- Turning half of a coolant union, screwed into the rear of a spindle shaft. Distances run rearwards from the shaft's end face.
- Shaft: 5 mm coolant bore, 12 mm pilot bore 8 deep, then an M10 x 1 left-hand thread to 20 deep. It turns clockwise seen from the rear, at up to 36,000 rpm.
- A bonded seal ring, 7 x 11 x 4, must show its face at 49.
- Fixed cover round it: 15.5 bore from 1 to 35, ending in a collar 19 across.
- Leak chamber: 26 bore from 22 to 42, narrowing to 22 at 46.
- Coolant at 50 bar; the opposite seal ring presses forwards with about 50 N.
- Leaked coolant must be kept out of the cover's bore.
- Quantity: 300 a year.

Coolant runs through it, so it is stainless; 303 turns cleanly, and at 300 a year it comes off the lathe from bar. Drag on the seal face tightens a left-hand thread on a shaft turning this way.

A thread doesn't centre. An 11.98 pilot, 7 long, does that, with an O-ring in a groove 10.4 across to hold the 50 bar. The body seats on the shaft's end face and is 15 across, 0.25 clear of the cover's bore.

Leakage is dealt with by a slinger disc, 24 across and 2 thick. It starts at 36, 1 mm behind the collar, and covers the collar's mouth. Whatever lands on it is thrown to the chamber wall, 1 mm beyond its rim.

The seal ring sits 2.5 deep in an 11.1 pocket, so 1.5 mm stands proud. Two flats, 13 across, lie behind the slinger for a spanner.

CAD program (OpenSCAD, mm):

```openscad
// Union spigot.

$fn = 96;

BACK_Z = 306;
SHAFT_L = 305;
SEAL_Z = 354;
BACK_T = 15;
PAD_H = 6;
SEAT = 0.01;
COLLAR_L = 13;
SLINGER_D = 24;
FACE_RING = [7, 11, 4];
FACE_SEAT = 2.5;
FACE_HOLDER_D = 15;
BACK_L = BACK_T + PAD_H;
UNION_Z = BACK_Z + BACK_L;
eps = 0.01;

SPIGOT_PILOT = [12, 8];
BORE_D = 5;
SPIGOT_END = SEAL_Z - FACE_RING[2] + FACE_SEAT - SHAFT_L;
FACE_BORE = FACE_RING[1] + 0.1;
SLINGER_AT = UNION_Z + COLLAR_L + 1 - SHAFT_L;  // it roofs the rear cover's collar, and throws leakage to the chamber's wall
SPIGOT_THREAD = [10, 1, -18, -9];               // left hand; diameter, pitch, start, end
SPIGOT_FLATS = [13, SLINGER_AT + 5.5, 6];       // across, middle, length

// Turned outlines: diameter, z and chamfer
SPIGOT_OUT = [
    [SPIGOT_THREAD[0], SPIGOT_THREAD[2], 0.7],
    [SPIGOT_THREAD[0], -7],
    [SPIGOT_PILOT[0] - 2 * SEAT, -7, 0.3],
    [SPIGOT_PILOT[0] - 2 * SEAT, 0],
    [FACE_HOLDER_D, 0, 0.2],
    [FACE_HOLDER_D, SLINGER_AT],
    [SLINGER_D, SLINGER_AT, 0.2],
    [SLINGER_D, SLINGER_AT + 2, 1],
    [FACE_HOLDER_D, SLINGER_AT + 2],
    [FACE_HOLDER_D, SPIGOT_END, 0.5]
];
SPIGOT_IN = [
    [BORE_D, SPIGOT_THREAD[2]],
    [BORE_D, SPIGOT_END - FACE_SEAT],
    [FACE_BORE, SPIGOT_END - FACE_SEAT],
    [FACE_BORE, SPIGOT_END]
];

// Grooves: mouth and root diameters, middle and width
SPIGOT_GROOVES = [
    [SPIGOT_PILOT[0], 10.4, -4, 1.4],
    [SPIGOT_THREAD[0], 8.6, -8, 2]
];

function reversed(v) = [for (i = [len(v) - 1 : -1 : 0]) v[i]];

function corner(row) = [row[0] / 2, row[1]];

// The point at a distance from p towards q
function toward(p, q, distance) = p + (q - p) / norm(q - p) * distance;

// The corners [radius, z] of a turned outline
function chamfered(rows) = [
    for (k = [0 : len(rows) - 1])
        let (
            n = len(rows),
            p = corner(rows[k]),
            before = corner(rows[(k + n - 1) % n]),
            after = corner(rows[(k + 1) % n]),
            c = len(rows[k]) > 2 ? rows[k][2] : 0
        )
        each (c > 0 ? [toward(p, before, c), toward(p, after, c)] : [p])
];

// Revolves the half section between two outlines, and cuts its grooves.
module turned(outside, inside, grooves = []) {
    rotate_extrude()
        difference() {
            polygon(chamfered(concat(outside, reversed(inside))));
            for (g = grooves)
                translate([g[1] / 2, g[2] - g[3] / 2])
                    square([(g[0] - g[1]) / 2 + eps, g[3]]);
        }
}

difference() {
    turned(SPIGOT_OUT, SPIGOT_IN, SPIGOT_GROOVES);
    for (a = [0, 180])
        rotate([0, 0, a])
            translate([-FACE_HOLDER_D / 2, SPIGOT_FLATS[0] / 2, SPIGOT_FLATS[1] - SPIGOT_FLATS[2] / 2])
                cube([FACE_HOLDER_D, 2, SPIGOT_FLATS[2]]);
}
```
